Forty-eight covers a year close the bearing bores of universal joints and set the bearings' preload. The bore is 28 mm, with a 0.5 mm × 45° lead-in at its outer end, in a cheek 9 mm thick, rounded to 22 mm radius about the bore. An angular-contact bearing, 12 × 28 × 8 mm, lies level with the inner face; on its outer ring lies a 0.3 mm shim, 20 mm inside, which is exchanged to adjust the preload. The cheek has six M3 threads on a 35 mm circle. The cover must press on the outer ring only and withstand 1.9 kN of thrust from inside. Passing parts leave no room for raised screw heads.

Bearing and shim fill 8.3 mm of the 9 mm bore, so the cover needs a spigot 0.7 mm high to reach them.

The spigot is 27.96 mm across, 0.04 mm less than the bore, but its straight part is only 0.4 mm high and ends within the bore's lead-in. So the cover can shift 0.12 mm each way until its countersunk screws centre it; even then the rim stays over the outer ring. Inside, the spigot is recessed to 24 mm, so only a 2 mm rim presses, over the outer ring. The shim does the fine adjustment, and all covers can be alike.

The disc is 44 mm across, to match the cheek's round end, and 3 mm thick. Six countersunk M3 screws lie flush. Thrust of 1.9 kN is 317 N a screw, about 63 MPa on its 5 mm² stress area.

It is turned from C45 bar, then faced in soft jaws. The holes are countersunk in a jig, so that the six heads seat evenly and don't tilt the rim.

The part in CadQuery (millimetres):

```python
"""Seat cover. Its rim preloads the cross's ball bearings through a shim."""

import cadquery as cq

CLEAR = {2.5: 2.9, 3: 3.4, 4: 4.5, 5: 5.5, 6: 6.6, 8: 9}
COUNTERSINK = 2.24  # ISO 10642 head, in diameters
PILOT_PLAY = 0.04  # off the diameter of a spigot
CHEEK_T = 9
SEAT_R = 22
SEAT_BEARING = (12, 28, 8)  # 7001 angular contact: bore, outside, width
SEAT_COVER = (3, 35, 3, 8)  # thickness, screw circle, screw and its length
COVER_SCREWS = 6
COVER_RIM = 2  # width of the ring that presses on the outer race
SHIM_T = 0.3


def cover_rim(radius, cover):
    edge = 0.3
    return [(radius, 0), (radius, cover[0] - edge), (radius - edge, cover[0]), (0, cover[0])]


def seat_cover_profile():
    spigot, recess, depth, edge = (SEAT_BEARING[1] - PILOT_PLAY) / 2, SEAT_BEARING[1] / 2 - COVER_RIM, CHEEK_T - SEAT_BEARING[2] - SHIM_T, 0.3
    return [(0, 0), (recess, 0), (recess, -depth), (spigot - edge, -depth), (spigot, edge - depth), (spigot, 0), *cover_rim(SEAT_R, SEAT_COVER)]


profile = seat_cover_profile()
cover = SEAT_COVER

result = (
    cq.Workplane("XZ")
    .polyline(profile)
    .close()
    .revolve(360, (0, 0, 0), (0, 1, 0))
    .faces(">Z")
    .workplane(origin=(0, 0, cover[0]))
    .polarArray(cover[1] / 2, 0, 360, COVER_SCREWS)
    .cskHole(CLEAR[cover[2]], COUNTERSINK * cover[2], 90)
)
```
